A lifting slide carries a 1.2 m arm that sticks out sideways. This part links the two; twelve a year.

The slide is an upright aluminium plate, 15 thick and 430 high. Take its rear face and lower edge as datums. The arm's end plate stands square to that rear face, in the plane of the slide's side edge, with its centre line 70 mm behind the face. It brings six M10 screws, 56 mm either side of that line at heights 17, 127 and 237, and two 10 mm dowels 56 mm behind the line at 73 and 183. A grommet with a 30 mm lip, 2 mm thick, passes leads at 175 on the line.

From the slide's front, a strip 40 mm wide along its edge can be reached. Other equipment starts 350 mm up.

In an emergency stop the arm applies 2,000 N m, turning in the slide's plane. The tool must not shift lastingly by more than 0.5 mm.

The two faces that this block joins are square to each other, so I mill it from solid 6061: 30 mm thick, 140 deep, 255 high, standing on edge on the slide. 

The moment tries to turn the block on the slide's face. Screws alone would hold it by friction and could creep, so two fitted 12 mm dowels take it. I set them about as far apart as the arm's outer screws allow, at heights 35 and 220: 2,000 / 0.185 = 10.8 kN each, or 96 MPa in shear. Their holes are bored 24 mm deep at 11.98, a press fit, in one set-up. With 0.03 mm of play in the slide's holes, the tool can shift by 0.06 / 185 x 1,200 = 0.4 mm.

Four M10 threads in the same edge, 23 mm deep, only clamp. They sit at 60, 100, 155 and 195, which leaves the arm's middle screw at 127 its room.  A 32 mm hole clears the grommet's lip.

CAD program (build123d, mm):

```python
"""Arm block.

The solid lies flat: x runs rearward from the arm's centre line, so the slide's rear face is at x = -70;
y runs up from the slide's lower edge; z = 0 is the face against the arm's end plate.
The heights below (names in _Z, and BLOCK_TOP) count from the floor, where the slide's lower edge is at BLOCK_Z = 2235.
"""

import math
from build123d import *

DOWEL_TIGHT = 9.98
SLIDE_H = 430
SLIDE_Z = 2450
BLOCK_T, BLOCK_DEPTH, BLOCK_TOP = 30, 140, 2490  # the arm block
BLOCK_Z = SLIDE_Z - SLIDE_H / 2
BLOCK_SCREW_Z, BLOCK_DOWEL_Z = (2295, 2335, 2390, 2430), (2270, 2455)  # two fitted dowels, far apart, carry the arm's moment into the slide
BLOCK_THREAD = 23  # for M10
ARM_DOWEL_D = 12
ARM_DOWEL_DEPTH = 24
ARM_DOWEL_TIGHT = ARM_DOWEL_D - 0.02
ROOT_BOLT_Y = 56
ROOT_BOLT_Z = (2252, 2362, 2472)
ROOT_EYE_Z = 2410
ROOT_DOWEL_Z = (2308, 2418)
LIP_ROOM = 32  # round a grommet's lip
G1, G12, G14, G18 = 33.25, 20.96, 13.16, 9.73  # pipe threads G1, G1/2, G1/4, G1/8
PITCH = {4: 0.7, 5: 0.8, 6: 1, 8: 1.25, 10: 1.5, 12: 1.75, G1: 2.309, G12: 1.814, G14: 1.337, G18: 0.907}
CORE = {4: 3.3, 5: 4.2, 6: 5, 8: 6.8, 10: 8.5, 12: 10.2, G12: 19, G14: 11.8, G18: 8.8}
X, Y, Z = Vector(1, 0, 0), Vector(0, 1, 0), Vector(0, 0, 1)
UNDER = (Align.CENTER, Align.CENTER, Align.MAX)


def face(x, y, z, up=Z, along=None):
    """The plane through a point that looks toward up."""
    return Plane((x, y, z), x_dir=(Y if abs(up.X) > 0.9 else X) if along is None else along, z_dir=up)


def drill(plane, spots, d, depth):
    with Locations(*[plane.location * Pos(*spot) for spot in spots]):
        Cylinder(d / 2, depth, align=UNDER, mode=Mode.SUBTRACT)


def tap(plane, spots, d, depth):
    """Blind threads, drilled three pitches deeper."""
    drill(plane, spots, d, depth)
    drill(plane, spots, CORE[d], depth + math.ceil(3 * PITCH[d]))


def lead_in(plane, spots, d, size=0.5):
    with Locations(*[plane.location * Pos(*spot) for spot in spots]):
        Cone(d / 2, d / 2 + size, size, align=UNDER, mode=Mode.SUBTRACT)


ROOT_BOLTS = [(s * ROOT_BOLT_Y, z) for z in ROOT_BOLT_Z for s in (-1, 1)]
ROOT_DOWELS = [(ROOT_BOLT_Y, z) for z in ROOT_DOWEL_Z]

root, edge = face(0, -BLOCK_Z, BLOCK_T), face(-BLOCK_DEPTH / 2, -BLOCK_Z, BLOCK_T / 2, -X, Y)
with BuildPart() as part:
    with BuildSketch():
        RectangleRounded(BLOCK_DEPTH, BLOCK_TOP - BLOCK_Z, 2, align=(Align.CENTER, Align.MIN))
    extrude(amount=BLOCK_T)
    drill(root, ROOT_BOLTS, 10, BLOCK_T)
    drill(root, ROOT_DOWELS, DOWEL_TIGHT, BLOCK_T)
    lead_in(face(0, -BLOCK_Z, 0, -Z, -X), [(-y, z) for y, z in ROOT_DOWELS], DOWEL_TIGHT)
    drill(root, [(0, ROOT_EYE_Z)], LIP_ROOM, BLOCK_T)
    tap(edge, [(z, 0) for z in BLOCK_SCREW_Z], 10, BLOCK_THREAD)
    drill(edge, [(z, 0) for z in BLOCK_DOWEL_Z], ARM_DOWEL_TIGHT, ARM_DOWEL_DEPTH)
    lead_in(edge, [(z, 0) for z in BLOCK_DOWEL_Z], ARM_DOWEL_TIGHT)

result = part.part
```
